- Closes the left side of a forklift's battery bay. It comes off when the battery's left-hand screws are undone.
- Opening: 228 mm long, 390 high. Datum: its lower rear corner, seen from outside.
- The side plate at its rear and top is 8 mm thick; the hatch should lie flush with it. Below the opening lies the top of the truck's leg; its front end is open, with no plate beyond it.
- Behind the opening stand two walls with M5 threads, 10 and 218 mm from the rear edge, at heights of 35 and 355. The front wall's outer face is level with the opening's front end.
- The bay needs some air.
- No screw head or handle may stick out: people and pallets pass close by.
- 150 a year.

A flush hatch in an 8 mm side is simplest as an 8 mm plate that rests straight on the two walls. It needs no frame, hinge or folded edge, and it is as hard to dent as the body around it. S355 matches the side plate.

The plate measures 226 x 386 mm, which leaves a 2 mm gap at the rear, top and bottom and ends level with the front wall. Four countersunk M5 screws sink fully into it.

It weighs about 5.3 kg, so it needs a grip that does not protrude: a slot of 70 x 22 mm near the top. Four slanted vents, 10 mm wide and from 70 down to 25 mm long, let the bay breathe.

The laser cuts the outline and all openings in one go; the countersinks, the deburring and the coating follow. Fingers carry the whole weight on the edges of the hand slot, which the model leaves sharp: they must be rounded to about 1 mm on both faces before the plate is coated.

The model, in CadQuery:

```python
"""Left hatch, drawn from the truck's datum: y runs forward and z up.

The opening's lower rear corner lies at y = 397, z = 180; the hatch's inner face is on x = 0, its outer face on x = -8.
"""

import cadquery as cq

CLEAR = {3: 3.4, 4: 4.5, 5: 5.5, 6: 6.6, 8: 9, 10: 11, 12: 13.5, 16: 17.5}
HULL_T = 8
FRONT = 625
HATCH_Y, HATCH_TOP, HATCH_GAP = 397, 570, 2
HATCH_SCREWS = [(y, z) for y in (407, 615) for z in (215, 535)]
FRAME_Z = 180


def patch(u0, u1, v0, v1, radius):
    return (
        cq.Workplane("YZ")
        .center((u0 + u1) / 2, (v0 + v1) / 2)
        .rect(u1 - u0, v1 - v0)
        .extrude(-HULL_T)
        .edges("|X")
        .fillet(radius)
    )


def countersunk(body, points, d):
    """Seats for ISO 10642 heads."""
    return (
        body.copyWorkplane(cq.Workplane("ZY", origin=(-HULL_T, 0, 0)))
        .pushPoints([(z, y) for y, z in points])
        .cskHole(CLEAR[d], 2 * 1.12 * d, 90)
    )


part = patch(HATCH_Y + HATCH_GAP, FRONT, FRAME_Z + HATCH_GAP, HATCH_TOP - HATCH_GAP, 2)
part = part.cut(patch(470, 540, 496, 518, 8))  # hand hold
for k in range(4):  # vents, each shorter than the one above
    length = 70 - 15 * k
    vent = (
        cq.Workplane("YZ")
        .center(558 - length / 2, 350 - 26 * k - length / 8)
        .slot2D(length, 10, 14)
        .extrude(-HULL_T)
    )
    part = part.cut(vent)

result = countersunk(part, HATCH_SCREWS, 5)
```
